Under the stern of a small boat, each propeller tube runs in an aluminium sleeve that leaves the hull at a slant. Something must tie the top of the sleeve to the hull bottom above it.

Datum: x aft from the bow, z up from the deck.

- Sleeve: 14 mm outside, weldable. Its axis passes x = 872, z = -110 and falls 10 degrees aft. It ends 25 mm ahead of that point.
- Hull bottom: 1.5 mm aluminium sheet. Its underside passes x = 1000, z = -45 and falls 12 degrees forward. The sleeve's top leaves it 81 mm ahead of the sleeve's datum point.
- Load: the boat set down on one side at three times its weight, 320 N up through the sleeve.
- Water flows past to a 55 mm propeller just behind, so the part must be thin across the flow.
- Fresh water, weed. 20 a year.

Sleeve and bottom part at 22 degrees, so the gap is a wedge, and a flat web fills it. I laser cut it from 3 mm 5052-H32, which welds to both neighbours and stands edge-on to the flow.

It touches the sleeve over 36 mm. If the whole 320 N passed through it, 320 / (36 x 3) gives 3 MPa, so strength doesn't set the size. Its aft end stops 5 mm short of the sleeve's end, which leaves room to weld round. Its front end starts 15 mm behind the point where the sleeve leaves the hull, where the gap is already about 6 mm high and a torch can reach.

The aft edge leans back toward the hull, which lengthens the seam on the thin bottom by 10 mm. One tenon, 20 mm long, stands in a slot in the bottom and ends flush inside. It holds the web upright and in line while it is welded.

The model, in FreeCAD:

```python
"""Tube strut. The web between sleeve and bottom, drawn flat: x runs aft from the bow, y is the height from the deck, and z is the plate's thickness"""

import FreeCAD as App
import Part
from FreeCAD import Vector
from math import cos, radians, sin, tan

SHEET = 1.5
PLATE = 3
LENGTH = 1000
TRANSOM_DEPTH = 45
STERN_RAKE = 12
TENON_L = 20
SHAFT_RAKE = 10
TUBE_END_X = 872
TUBE_END_Z = -110
SLEEVE_D = 14
STRUT_FROM = -66
STRUT_TO = -30
STRUT_TENON_X = 840


def shaft_point(station, above=0):
    """x and height of a point beside the shaft's line."""
    c, s = cos(radians(SHAFT_RAKE)), sin(radians(SHAFT_RAKE))
    return TUBE_END_X + station * c + above * s, TUBE_END_Z - station * s + above * c


def rake_z(x):
    """Height of the stern rake's outer face."""
    return -TRANSOM_DEPTH - (LENGTH - x) * tan(radians(STERN_RAKE))


def tenon(x, z, rake=0):
    """A tab on a plate's edge, which ends flush in its slot in the bottom."""
    tab = Part.makeBox(TENON_L, 2 * SHEET, PLATE, Vector(-TENON_L / 2, -SHEET, 0))
    return tab.rotated(Vector(0, 0, 0), Vector(0, 0, 1), rake).translated(Vector(x, z, 0))


fore, aft = shaft_point(STRUT_FROM, SLEEVE_D / 2), shaft_point(STRUT_TO, SLEEVE_D / 2)
points = [fore, aft, (aft[0] + 10, rake_z(aft[0] + 10)), (fore[0], rake_z(fore[0])), fore]
outline = Part.makePolygon([Vector(x, z, 0) for x, z in points])
strut = Part.Face(outline).extrude(Vector(0, 0, PLATE))
strut = strut.fuse(tenon(STRUT_TENON_X, rake_z(STRUT_TENON_X), STERN_RAKE)).removeSplitter()

result = strut
Part.show(result)
```
